If its controls fail, a palletizing robot's upper arm must be stopped before it swings too far back. This part sits on the arm's round hub and meets a fixed rubber buffer.

Measured from the shoulder axis:
- The hub is 176 mm across and reaches 30 mm to either side of the arm's middle plane.
- Contact comes with the arm 77° above the horizontal.
- The buffer is 50 mm across. Its top is level, 24 mm above the axis, with its centre 122 mm behind the axis and 24 mm to the near side of the middle plane.
- A cable conduit moves on the far side of the middle plane, so the part must keep to the near side, within 35 mm of that plane.
- Worst push: the drive's peak of 1,960 N m, which is 16 kN at the buffer.
- 60 a year.

The contact face must lie flat on the buffer at the moment of contact, or the rubber is squeezed at one edge. I therefore draw the dog exactly half a turn from its stopped position: a straight face, 24 mm off the shoulder axis, that comes level at 77°.

It reaches 142 mm from the axis, past the buffer's centre at 122. The back slopes from a 14 mm tip down to a broad foot, and the inner edge is cut to the hub's 88 mm radius so that it can be welded along the curve.

At the hub the dog is 34 mm deep and 25 mm thick. There 16 kN on a 37 mm lever gives 600,000 / 4,730 = 127 MPa. In S355 that is well below yield. The 25 mm thickness also fits within the hub's near half, clear of the conduit.

It is a flat profile, so it is laser-cut and needs no machining.

The model, in CadQuery:

```python
"""Shoulder dog, about the shoulder axis: x forward, y up, z toward the near side. It is drawn half a turn from its stopped position, with its face up at y = -24; turned by 180 degrees about z, that face lies level on the buffer. z = 0 lies 5 mm to the near side of the arm's middle plane."""

import math
import cadquery as cq

SHOULDER_RISE = 385
BUFFER = (50, 20, 10, 15)
PEDESTAL_H = 755
BASE_T = 19
WALL_H = 197.5
DECK_T = 14.5
DISC_T = 15
DISC_GAP = 2
SADDLE_T = 25
WEB_HIGH = 101
LEDGE_T = 15
ARM_DOG_T, ARM_DOG_REACH, ARM_DOG_TIP, ARM_DOG_FOOT = 25, 142, 14, 50
HUB_D = 176


def polar(radius, angle):
    return radius * math.cos(math.radians(angle)), radius * math.sin(math.radians(angle))


BASE_TOP = PEDESTAL_H + BASE_T
SHOULDER_Z = PEDESTAL_H + SHOULDER_RISE
DISC_Z = BASE_TOP + WALL_H + DECK_T + DISC_GAP
DISC_TOP = DISC_Z + DISC_T
CHEEK_FOOT = SHOULDER_Z - DISC_TOP

WEB_TOP = SADDLE_T + WEB_HIGH - CHEEK_FOOT

face = -WEB_TOP - LEDGE_T - BUFFER[1]
face_angle = math.degrees(math.asin(face / (HUB_D / 2)))  # where the face meets the hub

dog = (
    cq.Workplane("XY")
    .moveTo(*polar(HUB_D / 2, -ARM_DOG_FOOT))
    .lineTo(ARM_DOG_REACH, face - ARM_DOG_TIP)
    .lineTo(ARM_DOG_REACH, face)
    .lineTo(*polar(HUB_D / 2, face_angle))
    .threePointArc(
        polar(HUB_D / 2, (face_angle - ARM_DOG_FOOT) / 2),
        polar(HUB_D / 2, -ARM_DOG_FOOT),
    )
    .close()
    .extrude(ARM_DOG_T)
)
dog = dog.edges("|Z").edges(">X").edges("<Y").fillet(6)
dog = dog.edges("|Z").edges(">Y").edges(">X").fillet(3)

result = dog
```
